A cover is needed for the electronics of a toy quadcopter, which also carries the brand's name on top and should weigh next to nothing. It fits over a foam rim, with z = 0 at the floor and x = 0 midway between the rotors: the rim is a teardrop from x = -84 to 106, 13.3 mm wide at the nose, 49.3 at x = -8, 23.3 at x = 68 and 18.5 at the tail, and its sides stand up to z = 64. At each end it closes in a solid foam arch about 5 mm thick, whose outer face rises to z = 65.6 at the nose and 65.1 at the tail. Leads below reach z = 64 and a wire aerial z = 68; propellers sweeping 133 mm about (±81, ±81) pass beside it between z = 56 and 65, and nothing may stand above z = 100. It sees light knocks only, and 120,000 are made a year.

Nothing here carries load, so mass decides. Polystyrene sheet of 0.35 mm, vacuum formed to about 0.25, weighs 3 g. An injection moulded shell of 0.8 mm would weigh about three times as much.

The cover follows the rim with 0.1 mm left for double-sided tape. Its edge lies at z = 60, which gives a 4 mm taped band along each side. At their foot the sides lean in by 5 degrees, so the sheet releases from a raised tool.

The crown is one smooth arch that peaks at about z = 87. That clears the aerial by some 17 mm and leaves a broad face for the name. Both ends are open arches, trimmed to sit on the foam. At its closest, toward the tail, the edge passes about 4 mm from the blade tips, so the plan is kept narrow there.

The part in CadQuery (millimetres):

```python
"""Canopy."""

from math import cos, radians, sin, tan
import cadquery as cq

FOAM_DRAFT = 2
CANOPY = ((-84, 7, 66), (-65, 12, 77.5), (-46, 18.5, 84.5), (-27, 23.5, 86.5), (-8, 25, 87), (11, 24, 87),
          (30, 21.5, 85.5), (49, 17, 83), (68, 12, 79.5), (87, 10, 74), (106, 9.6, 65.5))
CANOPY_EDGE = 60
CANOPY_WALL = 0.25
CANOPY_LEAN = 5


def slope(angle, run):
    return run * tan(radians(angle))


def arch(x, half, top, inset=0.0, foot=CANOPY_EDGE):
    """A section of the fuselage, inset from the canopy's outside, with drafted sides down to foot."""
    half, high = half - inset, top - CANOPY_EDGE - 1.1 * inset
    lean = (sin(radians(CANOPY_LEAN)), cos(radians(CANOPY_LEAN)))
    crown = [(half * y, CANOPY_EDGE + high * z) for y, z in ((-1, 0), (-0.71, 0.71), (0, 1), (0.71, 0.71), (1, 0))]
    section = cq.Workplane("YZ", origin=(x, 0, 0)).spline(
        crown, tangents=[lean, (lean[0], -lean[1])], scale=False
    )
    if foot < CANOPY_EDGE:
        base = half + slope(FOAM_DRAFT / 2, CANOPY_EDGE - foot)
        section = section.lineTo(base, foot).lineTo(-base, foot)
    return section.close().val()


outside = cq.Solid.makeLoft([arch(*row) for row in CANOPY])
inside = cq.Solid.makeLoft([arch(*row, CANOPY_WALL, CANOPY_EDGE - 1) for row in CANOPY])
canopy = cq.Workplane(obj=outside).cut(cq.Workplane(obj=inside))

result = canopy
```
